In the nose of a spraying drone, about 1 kg of electronics and plastic covers has to hang on the front face of a cross member. Measure forward from that face, sideways from its middle, and up from its mid-height, in mm. Eight M5 screws enter the face at ±53 and ±81 sideways, 22 up and down.

The floor's underside meets a plastic pan 39 below mid-height. M4 screws come up through the pan at ±85: 11 forward, where they need threads, and 89 forward, where they enter posts for the cover. A circuit case stands on four M3 supports at ±66, 27 and 71 forward. A camera hangs below on M3 screws at ±22, 21 forward, and a lead grommet needs a 24 mm hole at 88 to one side, 43 forward. A power module, 30 wide and 56 long, is taped to the floor with its middle at 90 to the other side, 48 forward. One aircraft takes one; 600 a year.

A level floor fixed to an upright face is an angle, so one sheet with one bend does it: 5052-H32, 2 mm thick, cut by laser and anodised. At 600 a year that needs no tool, and holes are easy to move when a unit changes.

The floor is 214 mm wide and reaches 97 mm forward, just past the posts. With 1 kg some 50 mm out, the bend carries 0.5 N m on a section modulus of 143 mm³, which is 3.5 MPa, so vibration has a lot of room. The flange goes up 71 mm to take both rows of M5 screws.

Two-millimetre sheet is too thin to tap well. So the rear pan screws get pressed-in M4 nuts in 5.4 mm holes, and the case gets pressed-in standoffs in 4.2 mm holes. The front pan screws and the camera's pass through plain holes. The inside radius of the bend is 2 mm, equal to the thickness.

The model, in OpenSCAD:

```openscad
// Electronics tray. Forward is -y. The origin lies 55 forward of the cross member's front face and 12 below its mid-height.

$fn = 96;

ARM_Z = 578;
BEAM_W = 40;
CROSS_Y = 315;  // middle of the cross member
CROSS_END = 95;  // half length of the cross member
SPIGOT_BOLTS = [14, 42];
SPIGOT_BOLT_Z = 22;
NOSE_AT = [0, -390, 566];
NOSE_WALL = 2.5;
PAN_FLOOR = -29.5;
POST_AT = [85, -34];
PAN_SCREW_AT = [85, 44];
TRAY_T = 2;
TRAY_W = 214;
TRAY_FRONT = -42;
TRAY_H = 71;
TRAY_R = 2;
TRAY_Z = PAN_FLOOR + NOSE_WALL;
TRAY_BACK = -CROSS_Y - BEAM_W / 2 - NOSE_AT[1];
BOARD_Y = 6;
BOARD_SCREWS = [for (x = [-66, 66], y = [-22, 22]) [x, y]];
LEAD_AT = [88, 12];
LEAD_HOLE_D = 24;
CAMERA_AT = [0, 34];
CAMERA_SCREW_X = 22;
CLEAR_3 = 3.4;
CLEAR_4 = 4.5;
CLEAR_5 = 5.5;
eps = 1;

CAMERA_SCREWS = [for (side = [-1, 1]) [CAMERA_AT[0] + side * CAMERA_SCREW_X, CAMERA_AT[1]]];
TRAY_FLANGE_HOLES = [for (end = [-1, 1], back = SPIGOT_BOLTS, z = [-1, 1])
    [end * (CROSS_END - back), ARM_Z - NOSE_AT[2] + z * SPIGOT_BOLT_Z]];

function arc(centre, r, from, to, steps = $fn / 4) =
    [for (i = [0:steps]) let (a = from + (to - from) * i / steps) centre + r * [cos(a), sin(a)]];

module tray_profile() {
    bend = [TRAY_BACK - TRAY_T - TRAY_R, TRAY_Z + TRAY_T + TRAY_R];
    polygon(concat(
        [[TRAY_FRONT, TRAY_Z]],
        arc(bend, TRAY_R + TRAY_T, -90, 0),
        [[TRAY_BACK, TRAY_Z + TRAY_H], [TRAY_BACK - TRAY_T, TRAY_Z + TRAY_H]],
        arc(bend, TRAY_R, 0, -90),
        [[TRAY_FRONT, TRAY_Z + TRAY_T]]
    ));
}

module floor_hole(at, d) {
    translate([at[0], at[1], TRAY_Z - eps])
        cylinder(d = d, h = TRAY_T + 2 * eps);
}

module tray_holes() {
    for (side = [-1, 1]) {
        floor_hole([side * POST_AT[0], POST_AT[1]], CLEAR_4);
        floor_hole([side * PAN_SCREW_AT[0], PAN_SCREW_AT[1]], 5.4);
    }
    for (p = BOARD_SCREWS)
        floor_hole(p + [0, BOARD_Y], 4.2);
    for (p = CAMERA_SCREWS)
        floor_hole(p, CLEAR_3);
    floor_hole(LEAD_AT, LEAD_HOLE_D);
}

module flange_holes() {
    for (p = TRAY_FLANGE_HOLES)
        translate([p[0], TRAY_BACK - TRAY_T - eps, p[1]])
            rotate([-90, 0, 0])
                cylinder(d = CLEAR_5, h = TRAY_T + 2 * eps);
}

module tray() {
    difference() {
        rotate([90, 0, 90])
            linear_extrude(height = TRAY_W, center = true)
                tray_profile();
        tray_holes();
        flange_holes();
    }
}

tray();
```
